Closes the lower end of a 40 mm air cylinder in a gripper and stops its piston. All heights are from the gripper's mounting face.

- It goes in by hand from that face, into a 42 H9 bore that ends at a shoulder at 8.15 mm.
- A DIN 472 retaining ring, 1.75 mm thick, holds it. The ring's inner face is at 3.75 mm.
- The piston lands on it at 8.0 mm with a boss 20 mm across, at up to 690 N and once a second.
- Air at up to 0.6 MPa pushes it against the ring with 830 N.
- An O-ring 39.5 × 1.5 seals it in the bore.
- It comes out whenever the piston seal is changed, and the fitter should not be able to put it in wrongly.
- Dry air, -10 to 60 °C; 5,000 a year.

A disc with a small thread in each face does this job. It is turned from aluminium 6061-T6 bar, parted off, faced, drilled and tapped from both sides, and anodised.

The ring and the piston's stop leave 4.25 mm for the thickness, with 0.15 mm of play before the shoulder. As a disc held at its edge it bends to 1.24 × 0.6 × (21/4.25)² = 18 MPa under air, and to about 0.92 × 690/4.25² = 35 MPa as the piston lands, so it needs no ribs. Beside a threaded hole the landing stress about doubles, to 70 MPa, still below the 97 MPa that 6061-T6 bears in bending to and fro for 500 million strokes.

The diameter is 41.94 mm, a sliding fit by hand. The O-ring's groove is 2.1 mm wide with a 39.6 mm floor, which squeezes the cord by 20%. It sits at mid-thickness and both rims have the same 0.3 mm chamfer, so the cap works either way round. 
A plain disc would have nothing to pull on, and only air from the cylinder side could push it out: with the ring off, the full 0.6 MPa would shoot it out with 830 N. Each face therefore has a blind M3 thread, 2 mm deep and 3 mm off the middle. Its mouth stays within the 10 mm recess in the piston's boss, so the boss never lands on it, and 0.8 mm of metal under the drill's point keeps the air in. The thread holds over 1 kN, far more than the O-ring's drag. The fitter takes off both air hoses before the ring, turns an M3 screw into the face he sees and pulls the cap out by it.

The model, in build123d:

```python
"""Cap. Both faces are alike, so it goes in either way.

Origin: the middle of the face on the retaining ring, 3.75 mm above the gripper's mounting face; z points into the cylinder.
"""

from build123d import *

PLAY = 0.06  # running fits; like all sizes and limits, it holds after anodising
LEAD_IN = 0.3
PILOT_D = 42
CAP_D = PILOT_D - PLAY
CAP_T = 4.25
CAP_GASKET = (39.5, 1.5, 39.6, 2.1)
PULL_M, PULL_PITCH, PULL_R = 3, 0.5, 3  # a thread in each face, by which a screw pulls the cap out
PULL_THREAD, PULL_DRILL, PULL_TIP = 2, 3, 3.45  # depths; the last is that of the drill's point
ON_BASE = (Align.CENTER, Align.CENTER, Align.MIN)
OUTWARD = (Align.MIN, Align.CENTER)

with BuildPart() as pull_hole:
    core = (PULL_M - PULL_PITCH) / 2
    with BuildSketch(Plane.XZ):
        Polygon((0, 0), (PULL_M / 2 + LEAD_IN, 0), (PULL_M / 2, -LEAD_IN), (PULL_M / 2, -PULL_THREAD),
                (core, -PULL_THREAD), (core, -PULL_DRILL), (0, -PULL_TIP), align=None)
    revolve(axis=Axis.Z)

with BuildPart() as cap:
    Cylinder(CAP_D / 2, CAP_T, align=ON_BASE)
    chamfer(cap.edges().filter_by(GeomType.CIRCLE), LEAD_IN)
    with BuildSketch(Plane.XZ):
        with Locations((CAP_GASKET[2] / 2, CAP_T / 2)):
            Rectangle(PILOT_D, CAP_GASKET[3], align=OUTWARD)
    revolve(axis=Axis.Z, mode=Mode.SUBTRACT)

    # Blind holes side by side, one from each face, so that the faces stay alike and no air gets through
    with Locations(Location((PULL_R, 0, CAP_T)), Location((-PULL_R, 0, 0), (180, 0, 0))):
        add(pull_hole.part, mode=Mode.SUBTRACT)

result = cap.part
```
